At the tail of a small quadcopter, one piece closes the end of the battery hatch and keeps the hatch shut. It moves with the hatch, and a fingernail must open it.

Datum: body centre on the shell joint, x left, y to the tail, z up. The hatch gives it a lap from y 16.2 to 19.4, 0.6 mm under the body skin, with two vertical 1.6 mm holes at (±4.5, 17.7). The body skin here is about 13.6 mm to each side and 12.9 high. The upper shell's edge runs from z 4.6 at y 16.2 through z 3.6 at y 18.6 to z 0 at y 20.3.

The lower shell's rear wall is at y 21.75. On it stands a barb 2.8 mm wide, out to y 22.55, with its flat underside at z −1.3. Below, a memory card sticks out to y 23, with its top at z −4.2; leave it free.

The hatch is opened for every charge. Plan for 200,000 a year.

A separate latch would add a piece and a spring, so the rear wall makes its own. Two slits free a tab 11 mm wide and 1.1 thick, rooted at z 8.5. An eye in the tab snaps over the barb and laps it by about 0.6 mm.

With a rigid root, the strain is 1.5 × 1.1 × 0.63 / 10² = 1.0 %. Handbooks allow ABS about 1.8 % once, but only some 1.1 % in repeated use, and this hatch is opened at every charge. Slits that ended at z 6.2 would give 1.5 × 1.1 × 0.63 / 7.7² = 1.8 %, some 60 % too far. The wall round the root gives a little too, which lowers the strain, but not surely by the third and more that so short a tab would need. The catch's life and opening force have to be tried.

A lip stands 1.8 mm out from the wall and hooks down to z −3.2. It reaches beyond the card's end and stays 1 mm above it, so a nail can pull the tab without catching the card.

The piece is moulded in blue, with two pegs that place it on the hatch for gluing. One slide forms the eye and the top of the lip.

The model, in FreeCAD:

```python
"""Rear band."""

import math
import FreeCAD as App
import Part
from FreeCAD import Vector

WALL = 1.0
DOOR_WALL = 1.1  # rear band and the hatch's lap
DRAFT, RIB_DRAFT = 1.0, 0.6
SEAM = 0.1
PLAY = 0.12  # on each side of mouldings that go into each other
OVERRUN = 0.4  # lofts run on past the parting plane and are cut there
BARREL = ((-20, 12.2, 10.8, 10.4, 2.4), (-2, 12.8, 12.5, 11.3, 2.7), (24, 13.6, 12.9, 11.3, 3.1))
BAND_EDGE_R = 0.45
PEG_D, PEG_L = 1.6, 2.3
REAR_BAND_FRONT, REAR_BAND_END = 16.2, 23
REAR_BAND_PROUD = 0.55
REAR_BAND_R = 2.5
REAR_PEGS = ((4.5, 17.7), (-4.5, 17.7))
HATCH_FRONT = -4.35
HATCH_SILL = 4.6
DOOR_LINE = ((REAR_BAND_FRONT, HATCH_SILL), (18.6, 3.6), (20.3, 0))
CATCH_W = 11
CATCH_ROOT = 8.5  # a shorter tab would be strained too far for repeated use
CATCH_TIP = -2.5
CATCH_EYE = (3.4, 1.8)
CATCH_Z = -1.5
LIP_OUT, LIP_T, LIP_DROP = 1.8, 1.05, 0.7  # hooked lip for a fingernail


def slope(degrees):
    return math.tan(math.radians(degrees))


def bow(half, height, fullness, start=0.0, draft=0.0):
    """Control points of half a section; fullness 2 is an ellipse, 3 is squarer."""
    k = (8 * 2 ** (-1 / fullness) - 4) / 3
    right = [(half, start), (half - k * height * slope(draft), k * height), (k * half, height)]
    return right + [(-x, z) for x, z in reversed(right)]


def arch(y, half, height, fullness):
    """Half a section on a cross plane, closed just past the parting."""
    points = [Vector(x, y, z) for x, z in bow(half, height, fullness, -OVERRUN, DRAFT)]
    curve = Part.BSplineCurve()
    curve.buildFromPolesMultsKnots(points, (4, 2, 4), (0, 0.5, 1), False, 3)
    return Part.Wire([curve.toShape(), Part.makeLine(points[-1], points[0])])


def prism(points, normal, width):
    """A polygon, drawn out equally to both sides."""
    face = Part.Face(Part.makePolygon(points + points[:1]))
    return face.translated(normal * (-width / 2)).extrude(normal * width)


def side_prism(points, width):
    """A prism across the barrel, from points (y, z)."""
    return prism([Vector(0, y, z) for y, z in points], Vector(1, 0, 0), width)


def slab(y0, y1, start=0.0, draft=RIB_DRAFT):
    """What lies between two cross planes above the parting, with draft."""
    far = 16
    lean = far * slope(draft)
    return side_prism([(y0, start), (y1, start), (y1 - lean, far), (y0 + lean, far)], 40)


def hull(inset):
    """The barrel above the parting, so far inside its skin."""
    sections = [arch(y, half - inset, crown - inset, full) for y, half, crown, _, full in BARREL]
    return Part.makeLoft(sections, True, False, False, 8)


def barrel(inset, y0, y1, start=0.0, tail=0.0, nose=0.0):
    """A length of the barrel; tail rounds its rear edge, and nose its front edge."""
    part = hull(inset).common(slab(y0, y1, start))
    for end, radius in ((-1, tail), (0, nose)):
        if radius:
            face = sorted(part.Faces, key=lambda f: f.CenterOfMass.y)[end]
            part = part.makeFillet(radius, [max(face.Edges, key=lambda e: e.Length)])
    return part


def room(inset, y0, y1, tail=0.0):
    """A length of the barrel that is open at the parting."""
    return barrel(inset, y0, y1, -OVERRUN / 2, tail)


def door(gap):
    """The room of the hatch and its rear band, drawn in by a gap."""
    front = HATCH_FRONT + gap
    sill = [(y + gap * (z < HATCH_SILL), z + gap) for y, z in DOOR_LINE]
    return side_prism([(front, HATCH_SILL + gap), *sill, (30, sill[-1][1]), (30, 16), (front + 0.12, 16)], 40)


def peg(x, y, tip):
    """A locating peg that hangs from a band, with a lead-in."""
    r = PEG_D / 2 - PLAY
    lead_in = Part.makeCone(r - 0.25, r, 0.3, Vector(x, y, tip))
    return lead_in.fuse(Part.makeCylinder(r, 3.7, Vector(x, y, tip + 0.3)))


def catch_slits():
    x = CATCH_W / 2
    y = REAR_BAND_END - WALL / 2
    outline = [(x, SEAM), (x + 1.25, SEAM), (x + 1.12, CATCH_ROOT), (x + 0.13, CATCH_ROOT)]
    return [prism([Vector(sx * px, y, pz) for px, pz in outline], Vector(0, 1, 0), 2) for sx in (1, -1)]


def catch_eye():
    width, height = CATCH_EYE
    return Part.makeBox(width, 2, height, Vector(-width / 2, REAR_BAND_END - WALL / 2 - 1, CATCH_Z))


inner = REAR_BAND_END - DOOR_WALL
hollow = room(DOOR_WALL - REAR_BAND_PROUD, REAR_BAND_FRONT - 1, inner, REAR_BAND_R - DOOR_WALL)
for x, y in REAR_PEGS:
    hollow = hollow.cut(peg(x, y, BARREL[2][2] - PEG_L))

part = barrel(-REAR_BAND_PROUD, REAR_BAND_FRONT + 0.05, REAR_BAND_END, tail=REAR_BAND_R, nose=BAND_EDGE_R)
part = part.cut(hollow)
part = part.common(door(SEAM))

# the catch: a tab of the rear wall with a lead-in and an eye, freed by two slits; its lip hooks down beyond the card's end
out, low = REAR_BAND_END + LIP_OUT, CATCH_TIP - LIP_DROP
lip = [(REAR_BAND_END, CATCH_Z - 0.03), (out, CATCH_Z - 0.15), (out - 0.05, low), (out - LIP_T + 0.05, low), (out - LIP_T, CATCH_TIP)]
catch = side_prism([(inner, SEAM), (REAR_BAND_END, SEAM), *lip, (inner + 0.35, CATCH_TIP), (inner + 0.03, CATCH_TIP + 0.6)], CATCH_W)
part = part.fuse(catch).removeSplitter()
for tool in [*catch_slits(), catch_eye()]:
    part = part.cut(tool)

result = part
Part.show(result)
```
